This rod ties a stationary piston to the fixed flange of an air-driven gripper, while the cylinder slides along it. At 0.7 MPa it is pulled with 121 N and pushed with 141 N.

All distances run from the bottom of the flange's seat, which is 6.03 mm across and 2.5 mm deep. An M3 screw comes through there and reaches 6.5 mm into the rod. The piston's near face is at 47.5 mm. It has a 6 mm pilot bore 4 mm deep, then an M4 thread 8.5 mm deep. A 2.5 mm thick buffer sits on the rod against that face.

A gland with a 6 mm bore slides on the rod. The middle of its O-ring runs from 13 to 38 mm, and its groove is 2 mm wide. The air may be damp. The fitter has to tighten rod and piston together without marking the sealing surface. We build 1,000 a year.

Damp air points to stainless, and the loads are small, so free-cutting 303 will do. The rod is turned and then ground to 5.96 mm, which leaves 0.04 mm in the gland.

The ground part is 51.5 mm long: 47.5 mm to the piston plus 4 mm in its pilot bore. The pilot centres the piston, so the M4 stud only has to pull. The stud is 7 mm long with a 3 mm relief at its shoulder, the weakest section, where 121 N gives 17 MPa.

For tightening, two flats 5 mm across lie right beside the piston, from 44.3 to 47.5 mm. The O-ring's groove never comes past 39 mm, so the seal stays 5 mm clear of them, and the buffer later slides over them. The flange end has an M3 thread 7.5 mm deep. Ramps of 30 degrees let seal and wiper slide on.

The model, in CadQuery:

```python
"""Lift rod. z = 0 is the shoulder in the piston's pilot bore; the bottom of the flange's seat is at z = 51.5, and the brief's distances run down from there."""

from math import radians, tan
import cadquery as cq

RUN = 0.04  # play of running and pilot fits, off the shaft
LEAD = 0.3  # lead-in of seats, spigots and shaft ends
DEBURR = 0.1  # mouths of threads and of holes near an edge
SEAL_LEAD_ANGLE = 60  # included angle of a mouth or rod end that a seal passes
RAMP_L = LEAD / tan(radians(SEAL_LEAD_ANGLE / 2))
DRILL_POINT = 140
PITCH = {2.5: 0.45, 3: 0.5, 4: 0.7, 5: 0.8}
BODY_L = 66.5
CAP_T = 3.5
ROD_SEAT_DEPTH = 2.5
ROD_SCREW = 3
ROD_THREAD = 7.5
BUFFER_T = 2.5
FLANGE_X = BODY_L + CAP_T + BUFFER_T
ROD_END_X = FLANGE_X + ROD_SEAT_DEPTH
ROD = 6
ROD_D = ROD - RUN
STUD = 4
STUD_L = 7
RELIEF_D = 3
RELIEF_W = 1.5
ROD_PILOT_L = 4  # the ground rod centres its piston
FLATS, FLATS_L = 5, 3.2  # for a 5 mm spanner; they lie next to the lift piston, where no seal passes
LIFT_STROKE = 25
LIFT_GLAND_L = 11.5
LIFT_HUB_X = BODY_L - LIFT_GLAND_L - LIFT_STROKE - BUFFER_T
LIFT_ROD_L = ROD_END_X - LIFT_HUB_X + ROD_PILOT_L


def drilled_depth(size, thread):
    return thread + 1.5 * PITCH[size] + DEBURR


def turned(points, z=0):
    """A turned piece from the (radius, z) points of its half section."""
    return cq.Workplane("XZ", origin=(0, 0, z)).polyline(points).close().revolve(360, (0, 0, 0), (0, 1, 0))


def tapped_hole(size, thread, z):
    core, depth = size - PITCH[size], drilled_depth(size, thread)
    point_l = core / 2 / tan(radians(DRILL_POINT / 2))
    return turned(
        [
            (0, 0),
            (size / 2 + DEBURR, 0),
            (size / 2, -DEBURR),
            (size / 2, -thread),
            (core / 2, -thread),
            (core / 2, -depth),
            (0, -depth - point_l),
        ],
        z,
    )


def plain_rod(length):
    """A ground rod from z = 0, with a ramp for seals and wipers at each end."""
    radius = ROD_D / 2
    return turned([(0, 0), (radius - LEAD, 0), (radius, RAMP_L), (radius, length - RAMP_L), (radius - LEAD, length), (0, length)])


def rod_with_stud(length):
    """A rod from its shoulder at z = 0, with the stud below it."""
    stud = turned(
        [
            (0, -STUD_L),
            (STUD / 2 - LEAD, -STUD_L),
            (STUD / 2, -STUD_L + LEAD),
            (STUD / 2, -RELIEF_W),
            (RELIEF_D / 2, -RELIEF_W),
            (RELIEF_D / 2, 0),
            (0, 0),
        ]
    )
    return plain_rod(length).union(stud)


flats = (
    cq.Workplane("XY", origin=(0, 0, ROD_PILOT_L))
    .rarray(1, FLATS + ROD, 1, 2)
    .rect(ROD, ROD)
    .extrude(FLATS_L)
)

rod = (
    rod_with_stud(LIFT_ROD_L)
    .cut(tapped_hole(ROD_SCREW, ROD_THREAD, LIFT_ROD_L))
    .cut(flats)
)

result = rod
```
